- Role: store four needle tools, bring each to a pick-up point and be locked there. It turns in 45° steps, both ways.
- Datum: its rear bearing face, distances forward; radii from its shaft.
- Tools: neck 7 mm, 10 long, between 16.5 mm flanges. Neck centre at 10.5 forward, radius 55.5. They enter and leave sideways along that circle, up to 1.3 mm out of line, and must stay put at any tilt.
- Driver: axis 32.5 mm away, 3 mm pin on a 12.44 mm radius, locking boss of radius 8. Both reach 4 mm forward.
- Shaft: 9.97 mm, end at 9 forward; last 3.3 mm reduced to 9.5 with a flat 4 mm off axis; M5 thread in its end.
- Thrust washer 24 mm across on the datum face.
- A slide passes 40 mm below the axis, 36.3 wide, and needs a free path at every second step.
- 50 N along the shaft at one tool. Saline splashes. 10 a year.

Tool positions and indexing slots must agree in angle, so I make them one piece, milled from one zero in 6061. Anodising protects the slots and arcs from the steel driver.

Eight slots with four arms give the free path: at every second step the arms stand at 45° to the slide. The arms are 13 x 9 mm. A 50 N pull at 55.5 mm bends them at the wheel's edge with 50 x 25.5 = 1,275 N mm, about 7 MPa.

Each arm ends in a hook that opens along the circle, with a 7.06 mm seat. The inner jaw falls back 0.6 mm, so the curved path stays free. Both faces of the jaws are ramped at 30° to find a neck that is out of line. Holes for two ball plungers, 5 mm apart, let the balls press the neck into its seat and keep the tool square.

The shaft seat ends in a flat that clocks the hooks; a countersunk M5 screw closes the joint from the front.

The part in FreeCAD (millimetres):

```python
"""Carousel. Front face at z = 0, Geneva wheel behind it. Each hook opens anticlockwise, and seats the neck on the tool circle."""

import FreeCAD as App
import Part
from FreeCAD import Vector
from math import cos, hypot, radians, sin, tan

CLEARANCE = {2: 2.4, 2.5: 2.9, 3: 3.4, 4: 4.5, 5: 5.5}
SLIP = 0.02  # a locating seat is made this much over size
LEAD_IN = 0.3
RAMP = tan(radians(30))  # of the faces that guide a tool
DOWEL_D = 3
NECK_D = 7
STATIONS, STEPS, TOOL_CIRCLE = 4, 8, 55.5
CENTRES = 32.5
WHEEL_R, CRANK_R = CENTRES * cos(radians(180 / STEPS)), CENTRES * sin(radians(180 / STEPS))
DISC_T, ARM_T, ARM_W, ARM_ROOT_R, GENEVA_T, CAROUSEL_T = 10, 9, 13, 1.6, 4.5, 15
HOOK_SEAT, HOOK_WALL, HOOK_TIP, HOOK_TIP_R = NECK_D / 2 + 0.03, 3, 4.3, 1.2
HOOK_END = TOOL_CIRCLE + HOOK_SEAT + HOOK_WALL
JAW_FLARE = 0.6  # the inner jaw falls back from the neck's circular path
JAW_TAPER, JAW_TAPER_RUN = 1.3, (-4, 14)  # both faces of the jaws are ramped to find the tool's groove
PLUNGER_D = 2.5
PLUNGER_L = 5
PLUNGER_MOUTH, PLUNGER_OFFSET, PLUNGER_PITCH = TOOL_CIRCLE - NECK_D / 2 - 0.25, 1.4, 5
PLUNGER_HOLE, PLUNGER_DEPTH = PLUNGER_D + 0.05, HOOK_END - PLUNGER_MOUTH + PLUNGER_L  # through the hook's outer wall into the arm
PLUNGER_ZS = [(side * PLUNGER_PITCH - ARM_T) / 2 for side in (1, -1)]
GENEVA_SLOT = DOWEL_D + 0.2
LOCK_R = 8
LOCK_PLAY = 0.06
SHAFT_D = 10
SHAFT_SEAT = 9
SHAFT_FLAT = 4
KEY_L = 3
THRUST_D = 24
ORIGIN, Z = Vector(0, 0, 0), Vector(0, 0, 1)


def outline(corners):
    """A face from corners (x, y) or (x, y, radius)."""
    arcs = []
    for k, (x, y, *radius) in enumerate(corners):
        here = Vector(x, y, 0)
        back, on = ((Vector(*corners[(k + step) % len(corners)][:2]) - here).normalize() for step in (-1, 1))
        half, r = back.getAngle(on) / 2, radius[0] if radius else 0
        if r:
            middle = here + (back + on).normalize() * (r / sin(half) - r)
            arcs.append((here + back * (r / tan(half)), middle, here + on * (r / tan(half))))
        else:
            arcs.append((here, here, here))
    edges = []
    for (start, middle, end), (following, _, _) in zip(arcs, arcs[1:] + arcs[:1]):
        if (end - start).Length > 1e-6:
            edges.append(Part.Arc(start, middle, end).toShape())
        if (following - end).Length > 1e-6:
            edges.append(Part.LineSegment(end, following).toShape())
    return Part.Face(Part.Wire(edges))


def polygon(points):
    """A flat face from its corner points."""
    return Part.Face(Part.makePolygon(points + points[:1]))


def turned(profile):
    """A solid of revolution about z from its (radius, z) corners."""
    return polygon([Vector(r, 0, z) for r, z in profile]).revolve(ORIGIN, Z, 360)


def drilled(d, depth):
    """A blind hole down from z = 0, with the point of its drill."""
    return turned([(0, 0), (d / 2, 0), (d / 2, -depth), (0, -depth - 0.3 * d)])


def bored(d, depth):
    """A flat-bottomed seat down from z = 0, with its lead-in."""
    return turned([(0, 0), (d / 2 + LEAD_IN, 0), (d / 2, -LEAD_IN), (d / 2, -depth), (0, -depth)])


def around(shape, angles):
    """Copies of a shape, turned about z."""
    return [shape.rotated(ORIGIN, Z, angle) for angle in angles]


def jaw_tapers():
    """Where each ramp's foot runs along x, half a millimetre off the leading edges of a hook's two jaws."""
    edge = App.Placement(Vector(TOOL_CIRCLE - HOOK_SEAT - JAW_FLARE, HOOK_TIP + 1.5, 0), App.Rotation(Z, -6))
    return [App.Placement(ORIGIN, App.Rotation(Z, angle)) * edge for angle in HOOK_ANGLES]


HOOK_ANGLES = [45 + k * 360 / STATIONS for k in (1, 0, 3, 2)]

side, inner, outer = ARM_W / 2, TOOL_CIRCLE - HOOK_SEAT, TOOL_CIRCLE + HOOK_SEAT
arm = outline([
    (0, -side), (HOOK_END, -side, side), (HOOK_END, HOOK_TIP, HOOK_TIP_R), (outer, HOOK_TIP, HOOK_TIP_R),
    (outer, -HOOK_SEAT, HOOK_SEAT), (inner, -HOOK_SEAT, HOOK_SEAT), (inner - JAW_FLARE, HOOK_TIP + 1, HOOK_TIP_R), (inner - 10, side, 10), (0, side),
]).extrude(Vector(0, 0, -ARM_T))

# A ramp of diamond section, with a conical nose
start, end = JAW_TAPER_RUN
low, high = Vector(start, 0, -JAW_TAPER), Vector(start, 0, JAW_TAPER)
left, right = Vector(start, JAW_TAPER / RAMP, 0), Vector(start, -JAW_TAPER / RAMP, 0)
ramp = polygon([low, left, high, right]).extrude(Vector(end - start, 0, 0))
nose = polygon([low, left, high]).revolve(Vector(start, 0, 0), Z, 180)
ramp = ramp.fuse(nose).removeSplitter()

# Star of arms, with rounded roots
hub = Part.makeCylinder(WHEEL_R, ARM_T, Vector(0, 0, -ARM_T)).rotated(ORIGIN, Z, 45)
star = hub.multiFuse(around(arm, HOOK_ANGLES)).removeSplitter()
roots = [e for e in star.Edges if abs(hypot(e.CenterOfMass.x, e.CenterOfMass.y) - WHEEL_R) < 1e-3]
star = star.makeFillet(ARM_ROOT_R, roots)
for taper in jaw_tapers():
    for z in (0, -ARM_T):
        place = taper * App.Placement(Vector(0, 0, z), App.Rotation())
        star = star.cut(ramp.transformed(place.toMatrix()))

# Geneva wheel, under the rest of the disc
wheel_bottom = -DISC_T - GENEVA_T
wheel = Part.makeCylinder(WHEEL_R, -ARM_T - wheel_bottom, Vector(0, 0, wheel_bottom)).rotated(ORIGIN, Z, 45)
lock = Part.makeCylinder(LOCK_R + LOCK_PLAY, GENEVA_T, Vector(CENTRES, 0, wheel_bottom))
slot_r = GENEVA_SLOT / 2
slot_end = CENTRES - CRANK_R - 0.3 - slot_r
slot = outline([(slot_end, -slot_r, slot_r), (CENTRES, -slot_r), (CENTRES, slot_r), (slot_end, slot_r, slot_r)])
slot = slot.extrude(Vector(0, 0, GENEVA_T)).translated(Vector(0, 0, wheel_bottom))
steps = [k * 360 / STEPS for k in range(STEPS)]
wheel = wheel.cut(around(lock, steps) + around(slot, [angle + 180 / STEPS for angle in steps]))

thrust = Part.makeCylinder(THRUST_D / 2, CAROUSEL_T, Vector(0, 0, -CAROUSEL_T))
carousel = star.fuse(wheel).removeSplitter()
carousel = carousel.fuse(thrust).removeSplitter()

# Shaft seat, with a flat at its floor, and its countersunk screw
seat = bored(SHAFT_D, SHAFT_SEAT - KEY_L)
seat = seat.transformed(App.Placement(Vector(0, 0, -CAROUSEL_T), App.Rotation(Vector(0, 1, 0), 180)).toMatrix())
carousel = carousel.cut(seat)

key_z = SHAFT_SEAT - CAROUSEL_T - KEY_L
flat_x = -SHAFT_FLAT - SLIP
key = Part.makeCylinder(SHAFT_D / 2, KEY_L, Vector(0, 0, key_z)).rotated(ORIGIN, Z, 180)
key = key.cut(Part.makeBox(SHAFT_D, SHAFT_D, KEY_L, Vector(flat_x - SHAFT_D, -SHAFT_D / 2, key_z)))
corners = [e for e in key.Edges if abs(e.CenterOfMass.x - flat_x) < 1e-3 and abs(e.Length - KEY_L) < 1e-3]
key = key.makeFillet(1.7, corners)
carousel = carousel.cut(key).removeSplitter()

screw_r, head_r = CLEARANCE[5] / 2, 2.24 * 5 / 2
screw = turned([(0, 0), (head_r, 0), (screw_r, screw_r - head_r), (screw_r, -CAROUSEL_T), (0, -CAROUSEL_T)])
carousel = carousel.cut(screw)

for z in PLUNGER_ZS:
    place = App.Placement(Vector(HOOK_END, PLUNGER_OFFSET, z), App.Rotation(Vector(0, 1, 0), 90))
    plunger = drilled(PLUNGER_HOLE, PLUNGER_DEPTH).transformed(place.toMatrix())
    carousel = carousel.cut(around(plunger, HOOK_ANGLES))

result = carousel.removeSplitter()
Part.show(result)
```
